Heights count upward from the lower face of the upper bearing, which has a 15 mm bore and is 9 mm wide. In it and in a lower bearing of 10 mm bore, from -87 to -79 mm, runs the shaft of a turbomolecular pump at 48,000 rpm; between them it carries a motor cage of 14 mm bore from -55 to -15 mm and a balance ring of the same bore from -70 to -55 mm, and it passes a 26 mm opening just under the upper bearing. Above sit a steel hub of 14 mm bore, gripping from 9 to 19 mm and centring the rotor, and the rotor itself, of 11 mm bore, whose washer seats at 52 mm under an M10 x 1 lock nut that clamps rotor, hub and bearing with 10 kN; an M8 x 1 nut secures the lower bearing, solvent traces are present, and the yearly need is 1,000.

A spindle at 48,000 rpm needs every seat on one axis, so the shaft is turned from 17-4PH, hardened to 34 HRC and ground. The steel also resists the solvent traces.

- **Collar:** 19 mm across, it takes the clamp load on the bearing's inner ring: 10,000 / (π/4 × (19² − 15.6²)) = 108 MPa.
- **Weakest section under that load:** the 8.5 mm relief at the top thread carries 10,000 / 56.7 = 176 MPa, under a quarter of the steel's yield.
- **Fits:** bearing seats are 0.002 mm over size, the hub's seat 0.015 mm, and the seat for cage and balance ring 0.02 mm.
- **Assembly from below:** under that last seat the shaft drops to 13.5 mm, so cage and ring slide freely until they reach it. The step down to 10 mm locates the lower bearing.
- **Through the rotor:** a 10 mm stem leaves 0.5 mm all round, so only the hub centres the rotor.
- **Ends:** hexagon sockets of 5 and 4 mm hold the shaft while its nuts are tightened.

The part in FreeCAD (millimetres):

```python
"""Shaft. Heights here count from the pump's underside, 110 mm below the lower face of the upper bearing."""

import math

import FreeCAD as App
import Part
from FreeCAD import Vector

SLIP = 0.1
BEARING_FIT = 0.002
HUB_FIT = 0.015
CAGE_FIT = 0.02
PURGE = (135, 103, 44)
UPPER, UPPER_Z, LOWER, LOWER_Z = (15, 32, 9), 110, (10, 26, 8), 23  # bearings 6002 and 6000: bore, outside, width
SHAFT_Z, SHAFT_TOP, SEAT_D, SEAT_LEAD, COLLAR_D = 13, 176, 14, 1, 19
TOP_THREAD, BOTTOM_THREAD, UNDERCUT = (10, 1), (8, 1), 1.5
TOP_KEY, BOTTOM_KEY, KEY_DEEP, KEY_HOLE = 5, 4, 5, 7  # hexagon sockets hold the shaft against its nuts
HUB_Z = UPPER_Z + UPPER[2]
HUB_FLOOR = 129
SHIM_T = 1
TRIM_RING_T = 8
CORE_Z = 60
CORE_L = 30
END_RING_T = 5
HOLLOW_Z = 162
TRIM_RING_Z = PURGE[2] - TRIM_RING_T / 2


def groove(d, root, z, width):
    return [(d, z), (root, z), (root, z + width), (d, z + width)]


SPIGOT_Z = HUB_FLOOR + SHIM_T
LOWER_SEAT, UPPER_SEAT, CAGE_SEAT, HUB_SEAT = LOWER[0] + BEARING_FIT, UPPER[0] + BEARING_FIT, SEAT_D + CAGE_FIT, SEAT_D + HUB_FIT
COLLAR_Z = CORE_Z + CORE_L + END_RING_T
# diameter, height and, where the corner is chamfered, its size
SHAFT = ([(BOTTOM_THREAD[0], SHAFT_Z, 0.6), *groove(BOTTOM_THREAD[0], 6.5, LOWER_Z, UNDERCUT), (LOWER_SEAT, LOWER_Z + UNDERCUT, 0.3),
          (LOWER_SEAT, LOWER_Z + LOWER[2]), (SEAT_D - 0.5, LOWER_Z + LOWER[2]), (SEAT_D - 0.5, TRIM_RING_Z - SEAT_LEAD), (CAGE_SEAT, TRIM_RING_Z),
          (CAGE_SEAT, COLLAR_Z), (COLLAR_D, COLLAR_Z), (COLLAR_D, UPPER_Z), (UPPER_SEAT, UPPER_Z), (UPPER_SEAT, HUB_Z - SEAT_LEAD),
          (HUB_SEAT, HUB_Z), (HUB_SEAT, HUB_FLOOR - SEAT_LEAD), (TOP_THREAD[0], SPIGOT_Z),
          *groove(TOP_THREAD[0], 8.5, HOLLOW_Z - 1, UNDERCUT), (TOP_THREAD[0], SHAFT_TOP, 0.8)],
         [(0, SHAFT_Z), (0, SHAFT_TOP)])


def turned(section):
    """A section revolved about Z."""
    points = section[0] + section[1][::-1]
    corners = [Vector(p[0] / 2, 0, p[1]) for p in points]
    outline = []
    for i, p in enumerate(points):
        corner = corners[i]
        if len(p) == 3:
            for neighbour in (corners[i - 1], corners[(i + 1) % len(corners)]):
                outline.append(corner + (neighbour - corner).normalize() * p[2])
        else:
            outline.append(corner)
    face = Part.Face(Part.makePolygon(outline + [outline[0]]))
    return face.revolve(Vector(0, 0, 0), Vector(0, 0, 1), 360)


def hexagon(flats, z):
    """A hexagonal face at height z, with a corner on +x."""
    r = flats / 2 / math.cos(math.pi / 6)
    points = [Vector(r * math.cos(i * math.pi / 3), r * math.sin(i * math.pi / 3), z) for i in range(6)]
    return Part.Face(Part.makePolygon(points + [points[0]]))


shaft = turned(SHAFT)
for end, inward, key in ((SHAFT_TOP, Vector(0, 0, -1), TOP_KEY), (SHAFT_Z, Vector(0, 0, 1), BOTTOM_KEY)):
    shaft = shaft.cut(Part.makeCylinder((key - SLIP) / 2, KEY_HOLE, Vector(0, 0, end), inward))
    shaft = shaft.cut(hexagon(key, end).extrude(inward * KEY_DEEP))

result = shaft
Part.show(result)
```
